- This part holds one lower guide roller of a lifting carriage.
- Datum: the cylinder axis, and the carriage's lower edge.
- It closes the outer end of a welded pocket. The front wall's inner face is 54 mm before the axis, the rear wall's 47 mm behind it. Both walls are 130 mm high. A 20 mm deck meets the inner face from 14 to 34 mm up.
- The roller's hub has a spigot 60 mm in diameter and 16 long, then a 71 mm collar. Its axis must lie 65 mm up and 0.65 mm behind the cylinder axis.
- Load: 22 kN forward at the roller's middle, 24.5 mm outside the collar's inner face. Up to 11.6 kN inward along the hub.
- 120 a year, for a dirty hall.

The roller overhangs, so the plate has to resist bending more than direct load. With the plate 20 mm thick, its middle is 34.5 mm from the roller's middle, and the moment is 22 × 34.5 = 760 N m. The walls in front and behind share it. Each side of the hub takes 380 N m. The bore leaves a section of 69.7 × 20 mm, which without any help from the hub is 82 MPa. At 10 mm it would be 279 MPa. The push along the hub adds at most 11.6 × 101/4 = 293 N m, or 63 MPa. Together that is 145 MPa, against a yield strength of 345 MPa.

Twenty millimetres also takes in the whole 16 mm spigot, so nothing stands out inside the pocket.

The blank is a plain rectangle, 101 × 130 mm, that fits between the two walls and is welded to them and to the deck. Laser-cut S355 is enough. The bore is 60.3 mm: it locates the spigot with 0.15 mm all round, and the hub is welded round its collar. The bore sits 0.65 mm off the cylinder axis, as asked.

The model, in CadQuery:

```python
"""Lower axle plate.

x runs to the rear from the cylinder axis, and y runs up from the plate's half height, 65 mm above the carriage's lower edge.
"""

import cadquery as cq

THICK = 20
HUB_D = 60
ROLLER_PLAY = 1.3
WING_IN = -54
WING_BACK = 47
WING_H = 130
AXLE_Y = (ROLLER_PLAY / 2, -ROLLER_PLAY / 2)  # lower and upper roller, behind the cylinder axis: half the play between the mast's flanges, toward the one that the roller bears on

level = 0
top = WING_H / 2

plate = (
    cq.Workplane("XY")
    .polyline([(WING_IN, -WING_H / 2), (WING_BACK, -WING_H / 2), (WING_BACK, top), (WING_IN, top)])
    .close()
    .extrude(THICK)
    .cut(cq.Workplane("XY").center(AXLE_Y[level], 0).circle(HUB_D / 2 + 0.15).extrude(THICK))
)

result = plate
```
